Between a welding torch's clamp and its vertical rod we need a piece that lets the torch pitch and roll, and holds both by hand-tightened screws.

Datum: the pitch axis, along x; the torch lies toward −y; z up.

- Pitch joint: a friction washer, 30 mm outside and 8.5 bore, friction 0.45, has its free face at x −12.5. An M8 wing screw with a 16 mm washer comes from the −x side.
- Roll joint: the clamp's stem, 13.97 mm in diameter, runs along y at x −5, z 22. Its free length is 24.2 mm, from the clamp's back at y −48 to a collar 17 mm across.
- The rod's head is 30 mm across, round the pitch axis, from x −11 to +19.

The torch weighs 3 kg, centred at y −73. Spatter, gloves. 400 a year.

At worst the torch's 30 N acts 76 mm from the pitch axis, which takes 2.3 N m. On the washer's 10.6 mm mean radius that needs 2.3 / (0.45 × 0.0106) = 480 N, easy for an M8 wing screw. The eye is therefore a plain 9 mm plate, 30 mm round like the washer, with an 8.2 mm hole.

For the roll, a split clamp holds at any angle and needs no extra piece. The block is 24 mm long, which leaves the stem 0.2 mm of end play. A 1.5 mm slit runs up from the 14 mm bore, and an M5 screw 13.5 mm above the stem's axis draws it shut. Its thread is in the thicker side, almost 16 mm long.

The neck between eye and block drops to about z 13, then rises in a 5 mm fillet to z 17.7 at the block. The stem's collar reaches only 1 mm over the neck, and there no lower than z 18, so it turns clear.

It is milled from 6061-T6, mostly from one side, with the slit last so that the bore is reamed in solid metal.

CAD program (OpenSCAD, mm):

```openscad
// Link.

$fn = 96;
eps = 0.01;

CLEAR_5 = 5.5;
HEAD_FROM = -11;
LINING_T = 1.5;
LINK_D = 30;
LINK_T = 9;
LINK_Y = -48;
LINK_L = 24;
CLAMP_X = -5;
CLAMP_Z = 22;
STEM_D = 14;

SWIVEL_HOLE = 8.2;
STEM_Y = LINK_Y + LINK_L / 2;
LINK_X = HEAD_FROM - LINING_T - LINK_T;
PINCH_X = CLAMP_X + 11;
PINCH_Z = CLAMP_Z + 13.5;
PINCH_TOP = CLAMP_Z + 20;
PINCH_SLIT = 1.5;
PINCH_THREAD = 5;

function polar(r, angle) = [r * cos(angle), r * sin(angle)];
function xy(p) = [p[0], p[1]];
function unit(v) = v / norm(v);

// The points of an arc of radius r in the corner p between a and b.
function arc(a, p, b, r) =
    let (
        u = unit(a - p),
        v = unit(b - p),
        half = acos(u * v) / 2,
        centre = p + unit(u + v) * r / sin(half),
        start = p + u * r / tan(half) - centre,
        from = atan2(start[1], start[0]),
        sweep = (cross(u, v) < 0 ? 1 : -1) * (180 - 2 * half),
        steps = ceil(abs(sweep) * $fn / 360)
    )
    [for (i = [0 : steps]) centre + polar(r, from + sweep * i / steps)];

// A polygon; a third number rounds that corner.
module outline(points) {
    n = len(points);
    polygon([
        for (i = [0 : n - 1])
            let (p = points[i])
            each len(p) > 2
                ? arc(xy(points[(i + n - 1) % n]), xy(p), xy(points[(i + 1) % n]), p[2])
                : [p]
    ]);
}

// Extrudes a YZ profile along +x from LINK_X.
module from_link_face(length) {
    translate([LINK_X, 0, 0])
        rotate([90, 0, 90])
            linear_extrude(length)
                children();
}

// Its neck falls away under the stem's collar.
module link_unslit() {
    low = CLAMP_Z - 12;
    back = LINK_Y + LINK_L;

    difference() {
        union() {
            from_link_face(LINK_T) {
                circle(d = LINK_D);
                outline([
                    polar(LINK_D / 2, 97),
                    [back, low + 2, 5],
                    [back, PINCH_TOP, 3],
                    [LINK_Y, PINCH_TOP, 3],
                    [LINK_Y, low - 1, 3],
                    polar(LINK_D / 2, 240),
                    [0, 0]
                ]);
            }
            from_link_face(PINCH_X - LINK_X)
                outline([
                    [back, low, 3],
                    [back, PINCH_TOP, 3],
                    [LINK_Y, PINCH_TOP, 3],
                    [LINK_Y, low, 3]
                ]);
        }

        // swivel hole
        translate([LINK_X - eps, 0, 0])
            rotate([0, 90, 0])
                cylinder(d = SWIVEL_HOLE, h = LINK_T + 2 * eps);

        // stem bore
        translate([CLAMP_X, LINK_Y - eps, CLAMP_Z])
            rotate([-90, 0, 0])
                cylinder(d = STEM_D, h = LINK_L + 2 * eps);
    }
}

module make_link() {
    difference() {
        link_unslit();

        // pinch slit
        translate([CLAMP_X - PINCH_SLIT / 2, LINK_Y - eps, CLAMP_Z])
            cube([PINCH_SLIT, LINK_L + 2 * eps, PINCH_TOP - CLAMP_Z + eps]);

        // pinch screw: thread on the plate side, clearance on the other
        translate([CLAMP_X, STEM_Y, PINCH_Z]) {
            rotate([0, -90, 0])
                cylinder(d = PINCH_THREAD, h = CLAMP_X - LINK_X + eps);
            rotate([0, 90, 0])
                cylinder(d = CLEAR_5, h = PINCH_X - CLAMP_X + eps);
        }
    }
}

make_link();
```
